This plate carries the motor that bends a robot's torso through a toothed belt. It is moved to tighten the belt and then clamped to a fixed stand.

Datum: the waist axis, x to the rear, y up; the motor's face and the stand's face both lie on z = 0.

- Motor centre at (45.7, −45.7). Pilot 25 mm, 2 mm high; four M4 threads on a 38 mm circle, on the diagonals.
- The stand is 12 mm thick and has two 45° slots for M5; with the belt tight, their screws sit at (43, −2) and (65, −2). Those screws are reached only from the stand's side and are 20 mm long.
- A fixed belt hood begins at z = 8.5.
- Belt pull on the motor: up to 150 N towards the waist axis.
- One piece in all.

The hood leaves 8.5 mm, and an M5 × 20 screw has 8 mm left after the stand. An 8 mm aluminium plate uses both. Its two M5 holes are tapped, so no nut has to be held on the hidden side.

The four motor screws are countersunk, as a raised head would foul the hood. The pilot hole is 25.5 mm.

The belt pulls 37 mm beside the middle of the clamps, which makes 5.5 N m. Over their 22 mm distance that is 250 N, plus 75 N of direct pull. An M5 at 5 kN holds about 750 N by friction at 0.15.

The outline is cut by laser from plate: a rim round the motor that narrows towards the two clamps. The screw holes follow on a mill, by coordinates, as a jig doesn't pay for one piece.

The part in build123d (millimetres):

```python
"""Waist motor plate."""

import functools
import math
from build123d import *

CLEAR = {2: 2.4, 2.5: 2.9, 3: 3.4, 4: 4.5, 5: 5.5, 6: 6.6, 8: 9}
piece = functools.cache


def polar(r, angle):
    return r * math.cos(math.radians(angle)), r * math.sin(math.radians(angle))


def facing(point, way):
    """A place whose z axis points the given way: out of a hole, toward a screw's head."""
    return Plane(point, x_dir=(1, 0, 0) if way[2] else (0, 0, 1), z_dir=way).location


def circle_of(pcd, angles, z=0, way=1):
    """Places on a bolt circle; angles is a list, or a count of evenly spaced ones."""
    angles = [k * 360 / angles for k in range(angles)] if isinstance(angles, int) else angles
    return [facing((*polar(pcd / 2, a), z), (0, 0, way)) for a in angles]


def on_face(points, z, way=1):
    return [facing((x, y, z), (0, 0, way)) for x, y in points]


def outline(points, plane=Plane.XY):
    """A sketch whose corners (x, y, radius) are rounded."""
    with BuildSketch(plane) as sketch:
        area = sum(a[0] * b[1] - a[1] * b[0] for a, b in zip(points, [*points[1:], points[0]]))
        Polygon(*[p[:2] for p in (points if area > 0 else points[::-1])], align=None)
        for p in points:
            if len(p) > 2:
                fillet(sketch.vertices().sort_by_distance((*p[:2], 0))[0], p[2])
    return sketch.sketch


def cut_with(places, *profile):
    """Sinks a round cutter, given as (radius, z) from its mouth to its tip, at each place."""
    cutter = Solid.revolve(Face(Wire.make_polygon([(r, 0, z) for r, z in [(0, profile[0][1]), *profile, (0, profile[-1][1])]])), 360, Axis.Z)
    with Locations(*places):
        add(cutter, mode=Mode.SUBTRACT)


def drill(places, d, depth, above=0):
    cut_with(places, (d / 2, above), (d / 2, -depth))


def countersink(places, m, depth):
    cut_with(places, (1.12 * m, 0.5), (1.12 * m, 0), (CLEAR[m] / 2, CLEAR[m] / 2 - 1.12 * m), (CLEAR[m] / 2, -depth))


SMALL_TEETH, LARGE_TEETH = 20, 60
HTD = {3: dict(teeth=85, width=9, face=10.3, flange=1.2, hub=7.5, line=0.381, back=0.8, tooth=1.15, hubs=(18, 38), screws=(3, 4)),
       5: dict(teeth=80, width=15, face=17, flange=1.5, hub=10, line=0.572, back=1.2, tooth=2.05, hubs=(26, 40), screws=(4, 5))}


def pitch_radius(pitch, teeth):
    return pitch * teeth / (2 * math.pi)


def belt_centres(pitch):
    small, large = pitch_radius(pitch, SMALL_TEETH), pitch_radius(pitch, LARGE_TEETH)
    centres = pitch * HTD[pitch]["teeth"] / 4
    for _ in range(20):
        lean = math.asin((large - small) / centres)
        centres = (pitch * HTD[pitch]["teeth"] - large * (math.pi + 2 * lean) - small * (math.pi - 2 * lean)) / (2 * math.cos(lean))
    return centres


JOINT_BELT = belt_centres(3)
MOTORS = {"Wheel": dict(body=[(52, 65), (50, 80)], brake=(45, 22), encoder=(40, 18), pilot=(28, 3), pcd=40, m=5, shaft=(12, 38), key=(4, 25)),
          "Joint": dict(body=[(50, 70)], brake=(46, 24), encoder=(40, 16), pilot=(25, 2), pcd=38, m=4, shaft=(8, 33), key=(2, 20)),
          "Elbow": dict(body=[(40, 54)], encoder=(44, 17), brake=(42, 14), pilot=(12, 2), pcd=32, m=3, shaft=(8, 27.5)),
          "Small": dict(body=[(32, 42), (28, 34)], encoder=(26, 16), pilot=(19, 2), pcd=26, m=3, shaft=(8, 24), key=(2, 18))}
MOTOR_PLATE_T = 8
WAIST_MOTOR_ANGLE = -45
WAIST_CLAMPS = [(43, -2), (65, -2)]


def joint_motor_screws(z):
    """The belt runs along x, and its two runs pass between them."""
    return circle_of(MOTORS["Joint"]["pcd"], 4, z)


WAIST_MOTOR = Rot(0, 0, WAIST_MOTOR_ANGLE) * Pos(JOINT_BELT, 0)


@piece
def make_waist_motor_plate():
    """The origin lies on the waist's axis. It slides on the motor stand to tighten the belt."""
    (x, y, _), rim, (left, right, top) = WAIST_MOTOR.position, 23, (WAIST_CLAMPS[0][0] - 8, WAIST_CLAMPS[1][0] + 8, WAIST_CLAMPS[0][1] + 8)
    with BuildPart() as plate:
        extrude(outline([(x - rim, y - rim, 9), (right, y - rim, 9), (right, top, 8), (left, top, 8), (x - rim, y + rim - 4, 12)]), MOTOR_PLATE_T)
        drill([WAIST_MOTOR * Pos(0, 0, MOTOR_PLATE_T)], MOTORS["Joint"]["pilot"][0] + 0.5, MOTOR_PLATE_T)
        countersink([WAIST_MOTOR * p for p in joint_motor_screws(MOTOR_PLATE_T)], 4, MOTOR_PLATE_T)
        drill(on_face(WAIST_CLAMPS, MOTOR_PLATE_T), 5, MOTOR_PLATE_T)
    return plate.part


result = make_waist_motor_plate()
```
